The upper case of a two-part cabinet stands on a frame of moulding, and this is the frame's left length. It fills 42 mm between the counter below and an 18 mm side board above, which starts 1 mm in from the case's face. The case is 345 mm deep, and a matching front length meets this one at a square corner. An 18 mm floor, its top level with the moulding's top, ends 24.2 mm in from the face and needs support. From the rear, a 6 mm back panel comes first, ending 7.5 mm in. A cross rail 36 mm wide and 24 mm high is centred 70 mm forward, rests on the counter's level and ends 30.5 mm in. The side brings down about 420 N. The wood in view is cherry, and the yearly number is 200.

The floor's position suggests the section: a step on the inside, 18 mm below the top and 12 mm wide, so the floor lies on the moulding and finishes level with it. The strip reaches 36 mm in from the face. Outside, it stands 7 mm proud at the foot and curves back higher up, giving the case a visible base.

It is solid cherry, run on a moulder and then mitred at 45° in front. An 8 mm dowel hole in the mitre lies 11 mm up. Two more holes in the top, 10 mm in, locate the side board. They are 16 mm deep and stop 26 mm above the counter, higher than the mitre's dowel.

A rebate 6 mm deep at the rear end takes the back panel. The cross rail fits a housing 36.2 mm wide and 6 mm deep, cut in the part below the floor.

The model, in FreeCAD:

```python
"""Waist left."""

import FreeCAD as App
import Part
from FreeCAD import Vector

HUTCH_D = 345
WAIST_H = 42
BOARD, PLY, FIT = 18, 6, 0.2  # veneered boards, thin plywood, play in a groove
FRAME, LEDGE = 36, 12  # how far the frames reach in, and their ledge under a floor
SETBACK, BACK_REBATE = 1, 12  # the side board in from the case's face, and the width of its rebate for the back panel
BACK_EDGE = SETBACK + BOARD - BACK_REBATE  # what the rebate leaves of sides and frames
DADO = 6
FIXING_RAIL_W = 36
DOWEL = (8, 30)
MITRE_DOWEL = (20, 11)  # in, up
SIDE_DOWEL_REAR = 40
SIDE_DOWEL_FRONT = 80
FIXING_REAR = 70
FASCIA = -1.5


def side_length(depth):
    """A moulding along the right side, mitred in front; the origin is the case's rear corner."""
    start, end = Vector(0, -7, 16), Vector(0, FASCIA, 21.5)
    bulge = Vector(0, -1, 1).normalize() * 1.6
    arc = Part.Arc(start, (start + end) * 0.5 + bulge, end).toShape()
    outline = Part.makePolygon([
        end,
        Vector(0, FASCIA, WAIST_H),
        Vector(0, FRAME - LEDGE, WAIST_H),
        Vector(0, FRAME - LEDGE, WAIST_H - BOARD),
        Vector(0, FRAME, WAIST_H - BOARD),
        Vector(0, FRAME, 0),
        Vector(0, -7, 0),
        start,
    ])
    profile = Part.Face(Part.Wire([arc] + outline.Edges))
    length = profile.extrude(Vector(-(depth + FRAME), 0, 0))

    reach = 2 * FRAME
    corners = [(-reach, -reach), (reach, reach), (-reach, reach), (-reach, -reach)]
    triangle = Part.makePolygon([Vector(x - depth, y, -1) for x, y in corners])
    mitre = Part.Face(triangle).extrude(Vector(0, 0, WAIST_H + 2))
    return length.cut(mitre)


def make_waist_right():
    """With the dowel holes of the mitre and the side, the back's rebate and a rail's housing."""
    hole_depth = DOWEL[1] / 2 + 1
    inward, up = MITRE_DOWEL
    mitre_hole = Part.makeCylinder(
        DOWEL[0] / 2, hole_depth, Vector(inward - HUTCH_D, inward, up), Vector(1, -1, 0)
    )
    side_holes = [
        Part.makeCylinder(DOWEL[0] / 2, hole_depth, Vector(x, SETBACK + BOARD / 2, WAIST_H), Vector(0, 0, -1))
        for x in (-SIDE_DOWEL_REAR, SIDE_DOWEL_FRONT - HUTCH_D)
    ]
    rebate = Part.makeBox(PLY, FRAME, WAIST_H, Vector(-PLY, BACK_EDGE, 0))
    housing_w = FIXING_RAIL_W + FIT
    housing = Part.makeBox(
        housing_w, DADO, WAIST_H, Vector(-FIXING_REAR - housing_w / 2, FRAME - DADO, 0)
    )
    return side_length(HUTCH_D).cut([mitre_hole, *side_holes, rebate, housing])


piece = make_waist_right()

result = piece.mirror(Vector(0, 0, 0), Vector(0, 1, 0))
Part.show(result)
```
